The fixed half of an autoclave's door hinge needs a barrel to carry the pin's bearings.

- Two flanged bushes are pressed in, one from each end: 22 mm outside, 13 mm deep in the barrel, with flanges 28 mm across and 3 mm thick. The pin is 16 mm.
- The door's two ears close over the flanges, with 134.5 mm between them. The door must turn freely without noticeable lift.
- The barrel is welded into two lugs, each 12.7 mm thick, centred 40 mm above and below its middle. The lugs are rounded to 27 mm radius about the pin.
- The door weighs about 50 kg, centred 345 mm from the pin.
- Welding must not leave the bushes out of line.
- One per machine, 120 a year, in a room that is washed down.

With two 3 mm flanges, a 128 mm barrel fills 134 mm of the 134.5 mm between the ears. The 0.5 mm left lets the door turn and is all that it can lift.

The outside is 34.925 mm. After a 0.5 mm chamfer the end face is still 33.9 mm across, so it backs the whole 28 mm flange. The lugs keep more than 9 mm of metal round it, and the barrel's own wall is about 6.5 mm, stiff enough to take the lug welds.

The bushes' bearing lengths are centred 118 mm apart, so the door's weight loads each with 490 x 345 / 118 = 1.4 kN, or 5.6 MPa on a 16 x 16 mm bearing.

The 22 mm bore runs straight through. It is turned and drilled first, then reamed in one pass after welding, which puts both seats back in line. Stainless 304 suits the washing and welds readily.

The part in OpenSCAD (millimetres):

```openscad
// Knuckle, upright with its lower end on z = 0; the middle, from which the lugs are placed, is at z = 64.

$fn = 96;

knuckle_d = 34.925;
knuckle_l = 128;
hinge_bush_od = 22;
chamfer = 0.5;

module knuckle() {
    rotate_extrude()
        polygon([
            [hinge_bush_od / 2 + chamfer, 0],
            [knuckle_d / 2 - chamfer, 0],
            [knuckle_d / 2, chamfer],
            [knuckle_d / 2, knuckle_l - chamfer],
            [knuckle_d / 2 - chamfer, knuckle_l],
            [hinge_bush_od / 2 + chamfer, knuckle_l],
            [hinge_bush_od / 2, knuckle_l - chamfer],
            [hinge_bush_od / 2, chamfer]
        ]);
}

knuckle();
```
